At station 2150 a target drone's body needs a frame, at the front end of its top hatch. It holds the shells in shape and passes landing loads up from a chin skid, which takes 900 N. The skid is 370 mm long and runs under the frame, with its middle 100 mm further forward.

From the chine plane: the body is 336 mm wide, 170 mm high above and 62 mm deep below, with a 1.7 mm skin. Two 6 mm keel webs run through, centred 19 mm either side of the middle; their slots reach down to 6 mm below the chine. Backing strips fill the chine corners, up to 12.5 mm above it and 15 mm in from the widest point. Floors lie with their tops 16 mm up.

Battery leads pass through. So must a tank 170 mm wide, between 42 and 138 mm up, when it is serviced. Water must run aft past the frame. 300 a year.

What is wanted is a ring: stiff at its edge and open in the middle. I laser-cut it from 6 mm plywood, which bonds to the skins and webs and needs no tooling. The laser chars the edges, so they are sanded to clean wood before they are bonded.

The window is 260 mm wide and starts at floor level, 16 mm up, so the tank passes with room to spare. Above, it follows the back and leaves an arch about 12 mm deep. The legs widen to some 30 mm at the foot, and below the window the frame is solid down to the belly, where the skid's load comes in.

Two 6.3 mm slots halve it over the keel webs and set its position. Corner notches clear the backing strips, and elsewhere it stops 6 mm short of the body's widest line. Two scallops of 5 mm radius at the bottom let water through.

CAD program (build123d, mm):

```python
"""Bay frame. Drawn about x = 0, which is station 2150; x runs forward, y to port and z up from the chine plane."""

import functools
import math
from build123d import *

NOSE_TIP = 2700
HALF_WIDTH, BACK_HEIGHT, BELLY_DEPTH, CHIN_DEPTH = 168, 170, 28, 69
NOSE_START, CHIN_START, CHIN_X = 2150, 1780, 2250
PLAN_LINE = [[(NOSE_START, HALF_WIDTH), (2360, HALF_WIDTH), (2620, 100), (NOSE_TIP, 8)]]
BACK_LINE = [[(NOSE_START, BACK_HEIGHT), (2420, BACK_HEIGHT), (2570, 100), (NOSE_TIP, 5)]]
KEEL_LINE = [[(CHIN_START, BELLY_DEPTH), (2020, BELLY_DEPTH), (2110, CHIN_DEPTH), (CHIN_X, CHIN_DEPTH)],
             [(CHIN_X, CHIN_DEPTH), (2400, CHIN_DEPTH), (2600, 25), (NOSE_TIP, 4)]]
BACK, BELLY = 1, -1
SECTION = {BACK: [(1, 0), (0.86, 0.66), (0.68, 1), (0, 1)],  # from the chine to the middle, in shares of width and height
           BELLY: [(1, 0), (0.93, 0.45), (0.62, 1), (0.22, 1)]}  # flat underneath, to land on
BODY_WALL = 1.7
SKIRT = 10  # how far the room inside a skin runs on past its rim
HATCH = (1770, 2150, 135)  # aft end, front end, height of the sill
FRAME_T = 6
FRAME_WINDOW_R = 30
ARCH = 14
BAY_FRAME_WINDOW = 260
CHINE_GAP = 6  # frames stop short of the bonded seam
CHINE_TOP, KNUCKLE_Z, CHINE_FOOT, CHINE_W, CHINE_TOE = 12.5, 1, 0.25, 5, 2  # the strips behind that seam; the foot is a share of the belly's depth
GLUE, PLAY = 0.05, 0.3  # a flat bond line; the play in halvings, mortises and bonded seats, which the adhesive fills (polyurethane on the skins, epoxy elsewhere)
KEEL_GAP = 32
KEEL_T = 6
KEEL_TOP = 10
KEEL_HALVING = -6
PLANK_T, PLANK_END = 12, HATCH[0] + FRAME_T
FLOOR_T = 6
FLOOR_Z = KEEL_TOP + FLOOR_T
KEEL_Z = BODY_WALL - BELLY_DEPTH
DRAIN_Y = 36
LIMBER_D = 10
FROM_BOTTOM = (Align.CENTER, Align.MIN)


def bezier(curve, t):
    weights = ((1 - t) ** 3, 3 * t * (1 - t) ** 2, 3 * t * t * (1 - t), t ** 3)
    return Vector(*(sum(w * p[i] for w, p in zip(weights, curve)) for i in (0, 1)))


def heading(curve, t):
    return (bezier(curve, t + 1e-5) - bezier(curve, t - 1e-5)).normalized()


def left_of(curve, t):
    return Vector(0, 0, 1).cross(heading(curve, t))


def where(curve, value, axis=0):
    """The parameter at which a rising curve reaches this value."""
    low, high = 0, 1
    for _ in range(36):
        middle = (low + high) / 2
        low, high = (middle, high) if tuple(bezier(curve, middle))[axis] < value else (low, middle)
    return low


def height(line, x):
    curve = next((c for c in line if x <= c[3][0]), line[-1])
    return bezier(curve, where(curve, x)).Y


def parallel(curve, by):
    """The curve that runs to the left of this one, by so much at its start, middle and end."""
    a, middle, b = (bezier(curve, t) + left_of(curve, t) * d for t, d in zip((0, 0.5, 1), by))
    u, v, rest = heading(curve, 0), -heading(curve, 1), (middle - (a + b) / 2) * 8 / 3
    handles = a + u * rest.cross(v).Z / u.cross(v).Z, b + v * u.cross(rest).Z / u.cross(v).Z
    return [(p.X, p.Y) for p in (a, *handles, b)]


def body_curve(x, half, wall=0):
    """The port side of the back or the belly at station x, so far under the skin's outside."""
    def outside(station):
        w, h = height(PLAN_LINE, station), height(BACK_LINE if half == BACK else KEEL_LINE, station)
        return [(w * y, h * z) for y, z in SECTION[half]]
    curve, behind = outside(x), outside(x - 1)
    if wall:
        curve = parallel(curve, [wall * math.hypot(1, left_of(curve, t).dot(bezier(curve, t) - bezier(behind, t))) for t in (0, 0.5, 1)])
    return [(y, half * z) for y, z in curve]


@functools.cache
def body_section(x, half, wall=0):
    port = body_curve(x, half, wall)
    starboard = [(-y, z) for y, z in port]
    foot = bezier(port, 0) - heading(port, 0) * SKIRT
    with BuildSketch() as section:
        with BuildLine():
            Bezier(*port)
            if half == BELLY:
                Line(port[3], starboard[3])
            Bezier(*starboard[::-1])
            Polyline(starboard[0], *([(-foot.X, foot.Y), foot] if wall else []), port[0])
        make_face()
    return section.sketch


def inside_skin(x, z, gap=GLUE):
    """Half the width of the room at station x and height z."""
    half = BACK if z > 0 else BELLY
    curve = [(y, half * h) for y, h in body_curve(x, half, BODY_WALL + gap)]
    return bezier(curve, where(curve, half * z, axis=1)).X


def chine_corners(x, top, foot, gap=GLUE):
    """Where a strip behind the port seam lies on the back, at the knuckle, and on the belly."""
    return [(inside_skin(x, top, gap), top), (inside_skin(x, KNUCKLE_Z, gap), KNUCKLE_Z), (inside_skin(x, foot), foot)]


def chine_outline(x):
    top, knuckle, foot = chine_corners(x, CHINE_TOP, -height(KEEL_LINE, x) * CHINE_FOOT)
    return [top, (top[0] - CHINE_W, top[1]), (foot[0] - CHINE_TOE, foot[1]), foot, knuckle]


def frame_outline(x, t, keel=True, limber=True):
    """A frame of thickness t that fits inside both shells, halved over the keel and notched for the chine strips."""
    with BuildSketch() as outline:
        for half, station in ((BACK, x + t / 2), (BELLY, x - t / 2)):
            with BuildSketch():
                add(body_section(station, half, BODY_WALL))
                with Locations((0, half * BACK_HEIGHT / 2)):
                    Rectangle(2 * (HALF_WIDTH - CHINE_GAP), BACK_HEIGHT, mode=Mode.INTERSECT)
        if keel:
            with Locations(*((side * (KEEL_GAP + KEEL_T) / 2, KEEL_HALVING - CHIN_DEPTH) for side in (1, -1))):
                Rectangle(KEEL_T + PLAY, CHIN_DEPTH, align=FROM_BOTTOM, mode=Mode.SUBTRACT)
            with Locations(*((side * HALF_WIDTH, CHINE_TOP + PLAY - CHIN_DEPTH) for side in (1, -1))):
                Rectangle(2 * (HALF_WIDTH - min(chine_outline(x))[0] + PLAY), CHIN_DEPTH, align=FROM_BOTTOM, mode=Mode.SUBTRACT)
        if keel and limber:
            with Locations(*((side * DRAIN_Y, body_curve(x - t / 2, BELLY, BODY_WALL)[3][1]) for side in (1, -1))):
                Circle(LIMBER_D / 2, mode=Mode.SUBTRACT)
        if keel and x < PLANK_END:
            with Locations((0, KEEL_Z)):
                Rectangle(KEEL_GAP + KEEL_T, 2 * PLANK_T, mode=Mode.SUBTRACT)
    return outline.sketch


def arch_window():
    with BuildSketch() as window:
        add(body_section(NOSE_START, BACK, ARCH))
        with Locations((0, FLOOR_Z)):
            Rectangle(BAY_FRAME_WINDOW, BACK_HEIGHT, align=FROM_BOTTOM, mode=Mode.INTERSECT)
        fillet(window.vertices().group_by(Axis.Y)[0], FRAME_WINDOW_R / 2)
    return window.sketch


with BuildPart() as frame:
    with BuildSketch(Plane.YZ):
        add(frame_outline(HATCH[1], FRAME_T))
        add(arch_window(), mode=Mode.SUBTRACT)
    extrude(amount=FRAME_T / 2, both=True)

result = frame.part
```
